- Seals a motor's power connector to its housing, to IP65.
- Datum: the middle of the housing's window; x across the motor, y along it toward the rear.
- Housing: flat bare seat with a window 16 x 3.4, corner radius 1.6. A 2 mm dowel comes through the wall at (0, -8.1) and stands 1.8 proud, so its hole is a second possible leak.
- Connector: clamped flat on the seat, with a recess 0.8 deep for the seal. Its spout, 15.4 x 2.8 with a corner radius of 1.3, passes through the middle of the seal into the window. The recess reaches 3.8 beyond the window's edge and 3.8 from the dowel's centre.
- Clamping screws: two M2 at (±13.5, -3.1), in blind holes.
- Housing temperature to about 92 °C; water jets and oil mist outside.
- One per motor, 100,000 motors a year.

There are two openings to close, the window and the dowel's hole. One seal round both is simpler than two, so the gasket is a rounded frame with a tail that reaches past the dowel.

It is cut from 1 mm nitrile sheet on a steel-rule die. Nitrile stands the oil and the 92 °C. In the 0.8 recess it is squeezed by 20%, and the connector then stops on the metal seat, so the screws can't crush it.

The web is 3 wide round the window, which leaves 0.8 in the recess for the rubber to spread. The tail is 6 wide, with a 2.1 hole, so about 2 mm of rubber remains round the dowel. The dowel also holds the gasket in place while the connector goes on.

Where the tail meets the frame, the inner corners have a 1.5 radius. The outline ends at x = ±11, clear of both screws. Their holes are blind and need no seal.

The part in build123d (millimetres):

```python
"""Power gasket."""

from build123d import *

pin_room = 2.1
layers = 84
sheet_t = 0.5
stack_z = 15.5
stack_l = layers * sheet_t
stack_end = stack_z + stack_l
stator_pin_z = 56
outer_cheek_h = 5.4
ring_t = 1
ring_z = stack_end + outer_cheek_h
gasket_web = 3
gasket_t = 1
power_window = (16, 3.4, 1.6)
blade_t = 0.4
power_z = ring_z + ring_t + blade_t / 2
stator_pin = (0, stator_pin_z - power_z)


def gasket_face(window, margin=0, dowel=None):
    """A web round a window and, where a dowel's hole passes the wall too."""
    (width, length, radius), web = window, gasket_web + margin
    with BuildSketch() as face:
        RectangleRounded(width + 2 * web, length + 2 * web, radius + web)
        if dowel:
            SlotCenterPoint((0, dowel[1] / 2), dowel, 2 * web)
            fillet([v for v in face.vertices() if abs(abs(v.X) - web) < 0.001 and abs(v.Y + length / 2 + web) < 0.001], 1.5)
    return face.sketch


with BuildPart() as gasket:
    with BuildSketch():
        add(gasket_face(power_window, dowel=stator_pin))
        RectangleRounded(*power_window, mode=Mode.SUBTRACT)
        with Locations(stator_pin):
            Circle(pin_room / 2, mode=Mode.SUBTRACT)
    extrude(amount=gasket_t)

result = gasket.part
```
